A floor scrubber's steering column hides a mast with two equal side plates. Each must hold the cross pieces below in line. Datum: the front end of its foot; positions are (rearward, up) in mm.

- Foot plate: flat at height 0, from −6 to 86 rearward.
- Five cross bars, 26 high, whose rear faces rest against the cheek at (−9, 262), (−9, 417), (26, 582), (46, 712) and (−68, 1022).
- Plate under the handwheel: rests on the cheek from (111, 868) to (170, 857).
- Plate under the lidar: rests on it from (−146, 1098) to (−107, 1140).
- A 5 mm lead must cross the cheek at (97, 762).
- Load: the driver pulls himself aboard with 300 N at the handwheel, (204, 966), shared by both cheeks. The lidar weighs under 0.5 kg.
- Dry, inside covers; 1,000 a year.

All the seats lie in one outline, so a flat plate can locate every cross piece by its edge. I laser-cut it from S235; the edges then set the angles of handwheel and lidar, and how far back each bar sits. They don't set the heights: the upper bars can slide 10 mm in their steps and the lower two freely, so a welding jig must hold every cross piece in its place along its seat. Powder coat protects it.

The pull gives 300 × 0.966 = 290 N m at the foot, or 145 N m for each cheek. At 8 mm thick and 80 mm deep, the foot has 8,533 mm³ and sees 17 MPa when he pulls rearward. He climbs aboard from the side, though, and a sideways pull bends the cheek across its thickness: 80 × 8² / 6 = 853 mm³, or 170 MPa if the cross pieces gave no help. S235 yields at 235 MPa, so the foot holds, and the welded bars lower this stress, as they make a frame of the two cheeks. The thickness also gives the cross pieces a broad edge to be welded to.

The lower two bars lie against one straight edge, and each of the upper three has a straight step, 36 mm high. Under the handwheel I cut a long opening, which passes the lead and saves weight. The legs beside it stay at least 28 mm wide. Above the handwheel's plate the cheek narrows to about 18 mm, since it only holds up the lidar and the top of the covers. At the upper end of the top bar's step 5 mm remain, and only the lidar hangs on those.

The part in CadQuery (millimetres):

```python
"""Mast cheek. Drawn in the side view: x is the machine's y, which runs rearward, and y its height. The brief's datum, the front end of the foot, lies at (-1072, 298)."""

import math
import cadquery as cq

COVER_WALL = 3
WAIST = (-1038, 990)
UPPER_LEAN = 21
DASH_AT, DASH_LEAN = (0, -886, 1161.4), 10  # where the handwheel's axis meets the dash
HEIGHT = 1475
HEAD_SIDE = [(-1080, 1159, 14), (-1172, 1168, 16), (-1268, 1401, 45), (-1200, HEIGHT - 1, 14), (-1080, HEIGHT + 3, 14)]
LIDAR_DEPTH = 36  # from the skin to its plate
BAR_T = 4
DASH_T = 6
NOSE_BARS = [(-1085, 560), (-1085, 715)]  # front faces of the mast's cross bars
COLUMN_BARS = [(-1050, 880), (-1030, 1010), (-1144, 1320)]
FRAME_Z = 290
CHEEK_T = 8
FOOT_T = 8


def sin(angle):
    return math.sin(math.radians(angle))


def cos(angle):
    return math.cos(math.radians(angle))


LEFT = (1, 0, 0)


def outline(corners):
    """A closed wire through corners (u, v, radius)."""
    points = [cq.Vector(u, v) for u, v, _ in corners]
    arcs = []
    for k, (point, corner) in enumerate(zip(points, corners)):
        a = (point - points[k - 1]).normalized()
        b = (points[(k + 1) % len(points)] - point).normalized()
        reach = corner[2] * math.tan(a.getAngle(b) / 2)
        arcs.append((point - a * reach, point + b * reach))
    wire = cq.Workplane("XY").moveTo(arcs[-1][1].x, arcs[-1][1].y)
    for start, end in arcs:
        wire = wire.lineTo(start.x, start.y).tangentArcPoint((end.x, end.y), relative=False)
    return wire.close()


def up_column(along, behind=0):
    """(y, z) on the column's upper run, from the waist and from the front face."""
    return WAIST[0] - along * sin(UPPER_LEAN) + behind * cos(UPPER_LEAN), WAIST[1] + along * cos(UPPER_LEAN) + behind * sin(UPPER_LEAN)


def on_slope(a, b, share=0.5):
    """A plane on the face from a to b of a side view; its normal lies to the left of that direction."""
    return cq.Plane((0, a[0] + (b[0] - a[0]) * share, a[1] + (b[1] - a[1]) * share), LEFT, (0, a[1] - b[1], b[0] - a[0]))


DASH = cq.Plane(DASH_AT, LEFT, (0, sin(DASH_LEAN), cos(DASH_LEAN)))
LIDAR = on_slope(HEAD_SIDE[2], HEAD_SIDE[3], 0.62)

under_lidar = [LIDAR.toWorldCoords((0, along, -LIDAR_DEPTH - BAR_T)) for along in (-32, 26)]
under_dash = [DASH.toWorldCoords((0, along, -COVER_WALL - DASH_T)) for along in (-75, -15)]
steps = [(y + BAR_T, z + dz) for y, z in COLUMN_BARS for dz in (-18, 18)]
front = [(-1072, FRAME_Z + FOOT_T), (NOSE_BARS[0][0] + BAR_T, 520), (NOSE_BARS[1][0] + BAR_T, 745), (-1066, 800), *steps[:4], (-1038, 1112), (-1092, 1180), *steps[4:], (-1168, 1362)]
back = [(-1171, 1402), up_column(396, 34), up_column(190, 36), (-1020, 1150), *((p.y, p.z) for p in under_dash), (-900, 1100), (-928, 985), (-986, 800), (-992, FRAME_Z + FOOT_T)]

window = outline([(-1010, 1130, 10), (-925, 1112, 10), (-985, 930, 10), (-998, 1030, 60)]).extrude(CHEEK_T)
result = (
    cq.Workplane("XY")
    .polyline([*front, *((p.y, p.z) for p in under_lidar), *back])
    .close()
    .extrude(CHEEK_T)
    .cut(window)
)
```
